Design the case for a robot joint's motor, which sits in a cast link; z = 0 is the link's seat face, and the output is forward. The link has a 64 mm pilot bore 7.5 mm deep, and eight M3 threads at 22.5° and a 3 mm pin hole at 0°, all on a 70 mm circle; a gear housing of 75.5 mm diameter sits on the case at z = 7, is clamped by the same eight screws and passes 70 N m to the link, has two more M3 screws at ±90° to hold the drive together, and a 59.99 mm plate rim reaches back from it to z = 5. The case holds a 60 mm stator from z = −18.5 to −4.5, with windings 56.4 mm across to z = −23, a floating 24 × 5 mm bearing from z = −30 to −25 with 0.7 mm for a spring behind it, and a brake on three M2.5 screws at 30°, 150° and 270° on a 42 mm circle; three 1.4 mm leads leave at 180°, and 4,500 are needed a year.

Stator, bearing and pilot must share one axis, so the case is turned, from 6061-T6, which also leads the motor's heat into the link.

The 64 mm pilot and the 60 mm stator leave a wall of only 1.8 mm. That is enough, as the gear's 70 N m crosses only the 7 mm flange, clamped between gear housing and link. Eight M3 screws at about 3.5 kN and a friction of 0.15 hold 8 × 3,500 × 0.15 × 0.035 = 147 N m.

The 60.05 mm bore leaves a film for adhesive, stops the stator on a ledge, and takes the plate's rim at its mouth. The bearing's seat is 24.01 mm, so the spring can push the bearing along. The rear wall is 5.7 mm thick, for the bearing, the spring and the brake's threads.

A 7 mm slot lets the leads out. The pin's blind hole leaves 1.3 mm of flange under its point, so its depth needs watching.

CAD program (build123d, mm):

```python
"""Large motor housing."""

import math
from dataclasses import dataclass
from build123d import *

JOINT_GAP = 0.5  # between two links
SLIP = 0.03
BOND = 0.05
TIGHT = 0.03
LEAD_IN = 0.4
PITCH = {2: 0.4, 2.5: 0.45, 3: 0.5, 4: 0.7, 5: 0.8, 6: 1, 8: 1}
TAP_DRILL = {2: 1.6, 2.5: 2.05, 3: 2.5, 4: 3.3, 5: 4.2, 6: 5, 8: 7}
CLEARANCE = {2: 2.4, 2.5: 2.9, 3: 3.4, 4: 4.5, 5: 5.5}
DOWEL_D = 3
DOWEL_L = 8
SPLINE_Z = 9
SPLIT_Z = 7
RING_T = 3
RETAINER_T = 5
ROLLER_PROUD = 1.5
ROTOR_BEARING = (15, 24, 5)  # 6802
STACK_Z = -4.5
CAM_HUB_L = 5
CIRCLIP_SLOT = 1.1
CIRCLIP_EDGE = 1.5
WAVE_WASHER_GAP = 0.7
BRAKE_L = 13
BRAKE_PCD = 42
SHIELD_T = 0.76
PILLAR_L = 7
READER_GAP = 1.3
RING_FACE = READER_GAP - SHIELD_T - PILLAR_L
RING_STOP = 3.5
GUARD_T = 1.2
BOARD_T = 1.6
LEAD_SLOT_W = 7
FLANGE_ANGLE = 22.5
BRAKE_ANGLE = 30
SOCKET_WALL = 0.6


@dataclass(frozen=True)
class Connector:
    """A keyed crimp plug, and its side-entry socket on pads."""

    ways: int
    pitch: float
    amps: float
    width: float  # of the plug
    height: float
    rows: int = 1

    @property
    def wire_h(self):
        return SOCKET_WALL + self.height / 2

    def across(self, pin):
        return self.pitch / self.rows * (pin - (self.ways + 1) / 2)


POWER = Connector(2, 2.5, 8, 5.2, 2.6)
SIGNAL = Connector(4, 1, 1, 4.8, 2.6)
MOTOR = Connector(5, 3, 10, 15.4, 3.6)
BUS_SOCKETS = ((POWER, -3.3), (SIGNAL, 3.3))
DRIVE_PORTS = {"in": (90, 15, 1, BUS_SOCKETS), "out": (300, 18.5, -1, BUS_SOCKETS), "motor": (180, 14.5, 1, ((MOTOR, 0),))}


@dataclass(frozen=True)
class Drive:
    """The sizes of one cartridge."""

    name: str
    gear: int  # frame size of the strain wave set
    pitch_d: float
    spline: tuple  # outside, width, bolt circle, screws
    cup: tuple  # length, room round it
    boss: tuple  # outside, thickness, bolt circle, screw
    cup_dowel_pcd: float
    roller: tuple  # crossed roller bearing: bore, outside, width, roller circle, roller
    seal: tuple
    pilot_d: float  # in the link
    nose_d: float
    retainer_pcd: float
    flange: tuple  # outside, bolt circle, screw, thickness of the link's seat ring
    output: tuple  # outside, thickness, bolt circle, screw, screws, the link's floor under the heads
    stator: tuple  # outside, stack, end winding, inside, bare rim, slots
    rotor: tuple  # outside, bore, poles
    body_d: float
    brake_d: float
    torque: tuple  # lasting and peak, at the joint: the motor's, less the losses in gear, seal and bearings, times the ratio
    ratings: tuple  # motor's torque and current, brake's torque

    @property
    def spline_front(self):
        return SPLINE_Z + self.spline[1]

    @property
    def cup_front(self):
        return SPLINE_Z + self.cup[0]

    @property
    def roller_z(self):
        return self.cup_front + RING_T

    @property
    def roller_front(self):
        return self.roller_z + self.roller[2]

    @property
    def nose_front(self):
        return self.roller_front - ROLLER_PROUD

    @property
    def retainer_seat(self):
        return self.roller_front + RETAINER_T - 2.7

    @property
    def output_z(self):
        return self.roller_front + RETAINER_T + JOINT_GAP + self.output[1]

    @property
    def floor_z(self):
        return self.output_z + self.output[5]

    @property
    def cam_front(self):
        return self.spline_front + CAM_HUB_L

    @property
    def shaft_front(self):
        return self.cam_front + CIRCLIP_SLOT + CIRCLIP_EDGE

    @property
    def stack_back(self):
        return STACK_Z - self.stator[1]

    @property
    def wall_z(self):
        return math.floor(self.stack_back - self.stator[2] - 1.2)

    @property
    def housing_back(self):
        return self.wall_z - ROTOR_BEARING[2] - WAVE_WASHER_GAP

    @property
    def brake_back(self):
        return self.housing_back - BRAKE_L

    @property
    def shaft_back(self):
        return self.brake_back + RING_STOP

    @property
    def tube_back(self):
        return self.brake_back + RING_FACE + GUARD_T

    @property
    def board_back(self):
        return self.brake_back - SHIELD_T - PILLAR_L - BOARD_T


LARGE = Drive("Large", 17, 43.18, spline=(60, 6.5, 54, 12), cup=(27.9, 45), boss=(27.2, 3.6, 19, 5), cup_dowel_pcd=21.3, roller=(30, 55, 10, 42.1, 3.8),
              seal=(40, 47, 4), pilot_d=64, nose_d=68, retainer_pcd=61.5, flange=(75.5, 70, 3, 7.5), output=(62, 6, 52, 4, 8, 6.5),
              stator=(60, 14, 4.5, 43, 1.8, 18), rotor=(41.8, 33, 20), body_d=63.6, brake_d=56, torque=(45, 70), ratings=(0.7, 5, 0.8))


def polar(pcd, count, start=0):
    turns = (math.radians(start + 360 * k / count) for k in range(count))
    return [(pcd / 2 * math.cos(t), pcd / 2 * math.sin(t)) for t in turns]


def front(z):
    return Plane.XY.offset(z)


def back(z):
    """A face that looks toward -z. Its y runs the other way."""
    return Plane((0, 0, z), (1, 0, 0), (0, 0, -1))


def outline(profile):
    """Radius and z of each corner of a turned profile, whose rows are (diameter, z) or (diameter, z, chamfer)."""
    corners, points = [Vector(row[0] / 2, row[1]) for row in profile], []
    for k, (row, here) in enumerate(zip(profile, corners)):
        if len(row) > 2:
            points += [here + (near - here).normalized() * row[2] for near in (corners[k - 1], corners[(k + 1) % len(corners)])]
        else:
            points.append(here)
    return [(p.X, p.Y) for p in points]


def section(profile):
    return Face(Wire.make_polygon([(r, 0, z) for r, z in outline(profile)]))


def turned(profile, frame=Plane.XY):
    return frame * Solid.revolve(section(profile), 360, Axis.Z)


@dataclass
class Holes:
    """Equal holes at points of a face. depth is that of the full diameter; kind is drill, tap, ream or flat (a flat bottom); above: how far out the tool starts to cut."""

    name: str
    face: Plane
    points: list
    d: float
    depth: float
    kind: str = "drill"
    above: float = 0

    @property
    def drill_d(self):
        return TAP_DRILL[self.d] if self.kind == "tap" else round(self.d - 0.1, 1) if self.kind == "ream" else self.d

    @property
    def drill_depth(self):
        return self.depth + (2 * PITCH[self.d] if self.kind == "tap" else 0.8 if self.kind == "ream" else 0)

    @property
    def point(self):
        return 0 if self.kind == "flat" else 0.3 * self.drill_d

    def places(self, z=0):
        return [self.face.location * Pos(x, y, z) for x, y in self.points]

    def cutters(self):
        tapped = [(self.d, -self.depth), (self.drill_d, -self.depth), (self.drill_d, -self.drill_depth)]
        profile = [(0, self.above), (self.d, self.above), *(tapped if self.kind == "tap" else [(self.d, -self.drill_depth)])]
        cutter = turned(profile + [(0, -self.drill_depth - self.point)])
        return [place * cutter for place in self.places()]


def drill(holes):
    for group in holes:
        add(group.cutters(), mode=Mode.SUBTRACT)


def housing_screws(d):
    return polar(d.flange[1], 2, 90)


def motor_housing_profile(d):
    bore, inside, pilot = d.stator[0] + BOND, d.stator[0] - 2 * d.stator[4] + 0.4, -d.flange[3]
    mouth_ = [(d.spline[0] + 0.02, SPLIT_Z, LEAD_IN), (d.spline[0] + 0.02, 1.5), (bore, 1.5, 0.6)] if d.spline[0] > d.stator[0] else [(bore, SPLIT_Z, LEAD_IN)]
    return [(ROTOR_BEARING[1] + 0.01, d.housing_back, 0.3), (d.body_d, d.housing_back, 0.5), (d.body_d, pilot - 1), (d.pilot_d - SLIP, pilot + 1), (d.pilot_d - SLIP, 0),
            (d.flange[0], 0, 0.3), (d.flange[0], SPLIT_Z, 0.3), *mouth_, (bore, d.stack_back), (inside, d.stack_back), (inside, d.wall_z), (ROTOR_BEARING[1] + 0.01, d.wall_z, LEAD_IN)]


def motor_housing_holes(d):
    _, pcd, m, _ = d.flange
    return {"front": [Holes("mounting holes", front(SPLIT_Z), polar(pcd, 8, FLANGE_ANGLE), CLEARANCE[m], SPLIT_Z + 0.3),
                      Holes("housing threads", front(SPLIT_Z), housing_screws(d), m, SPLIT_Z + 2.2 * PITCH[m], "tap")],
            "back": [Holes("brake threads", back(d.housing_back), polar(BRAKE_PCD, 3, -BRAKE_ANGLE), 2.5, 6.9, "tap"),
                     Holes("dowel hole", back(0), [(pcd / 2, 0)], DOWEL_D - TIGHT, DOWEL_L / 2, "ream")]}


def lead_slot(d):
    """The motor's leads leave the housing here: radius to the centre of the slot's inner end, and its floor."""
    return d.stator[0] / 2 - 1.5, d.wall_z + 1


d = LARGE

inner, floor = lead_slot(d)
with BuildPart() as housing:
    revolve(section(motor_housing_profile(d)), Axis.Z)
    with BuildSketch(front(floor)):
        with PolarLocations(inner + 10, 1, DRIVE_PORTS["motor"][0]):
            SlotCenterToCenter(20, LEAD_SLOT_W)
    extrude(amount=d.housing_back - floor, mode=Mode.SUBTRACT)
    for holes in motor_housing_holes(d).values():
        drill(holes)

result = housing.part
```
